The burette of a titrator lifts off its instrument, and the valve's drive has to part and rejoin by itself. This part sits on the valve's spindle and meets the drive shaft below. Heights are from the spindle's lower end.

- Spindle: 7.96 mm, with a flat 3.2 mm from the axis over its lowest 6.5 mm.
- Drive shaft: 10 mm, ending in an upright blade 3 mm thick and 6 mm long. Its tip is at -2.5 mm. The blade lies parallel to the direction in which the flat faces, with its middle 1.5 mm to the left of the axis, seen from above and looking the way the flat faces.
- The shaft mustn't push the spindle up.
- It may engage in one position only, with no more than about 3° of play either way.
- A fixed sleeve ends at +7.5 mm, and a cap on the shaft at -9.5 mm.
- Torque: 0.9 N m at most.
- Exposed to dripping acids, alkalis and silver nitrate.
- 1,500 a year.

A slot that drops over the blade needs no hand to join it, so the coupling is a turned disc with a milled slot below and a bore above. Drips call for 304 stainless. It stands alkalis and silver nitrate, but hydrochloric acid pits it, so drips of that must be rinsed off promptly.

The slot is 3.5 mm wide, which leaves 0.25 mm on each side of the blade. That lets it enter easily and costs about 2.5° of play either way. It is 12.8 mm long, with round ends from the cutter that stay clear of the 10 mm shaft. Its middle is 1.5 mm off the axis, like the blade's, so half a turn out it won't go on.

The body is 13.5 mm high, from -6.5 to +7 mm, and keeps 0.5 mm from the sleeve. The blade reaches 4 mm into the 5 mm deep slot. The 1 mm left over keeps the shaft from lifting the spindle.

The 8 mm bore is 7 mm deep, and the spindle stands on its floor. An M4 set screw bears on the flat, which fixes the angle. At 28 mm outside, the body gives an 8 mm long screw thread over about 7 mm and hides its end.

The part in OpenSCAD (millimetres):

```openscad
// Coupling. Heights here are from its underside, 6.5 mm below the spindle's lower end.

$fn = 96;

COUPLING = [[11.5, 0], [14, 2.5], [14, 13], [13.5, 13.5]];
GRUB_Z = 9.8;
BLADE_SLOT = [12.8, 3.5, 5];
BLADE_Y = 1.5;
eps = 0.01;

// A body of revolution from (r, z) points, closed along the axis.
module solid(profile) {
    rotate_extrude()
        polygon(concat(
            [[0, profile[0][1]]],
            profile,
            [[0, profile[len(profile) - 1][1]]]
        ));
}

// A slot with round ends, by its overall length and width.
module slot(length, width) {
    hull()
        for (side = [-1, 1])
            translate([side * (length - width) / 2, 0])
                circle(d = width);
}

difference() {
    solid(COUPLING);

    // Bore
    translate([0, 0, 6.5])
        cylinder(r = 4, h = 7.5);

    // Blade slot
    translate([0, BLADE_Y, -eps])
        linear_extrude(BLADE_SLOT[2] + eps)
            slot(BLADE_SLOT[0], BLADE_SLOT[1]);

    // Grub screw hole
    translate([0, 0, GRUB_Z])
        rotate([0, 90, 0])
            cylinder(r = 2, h = 15);
}
```
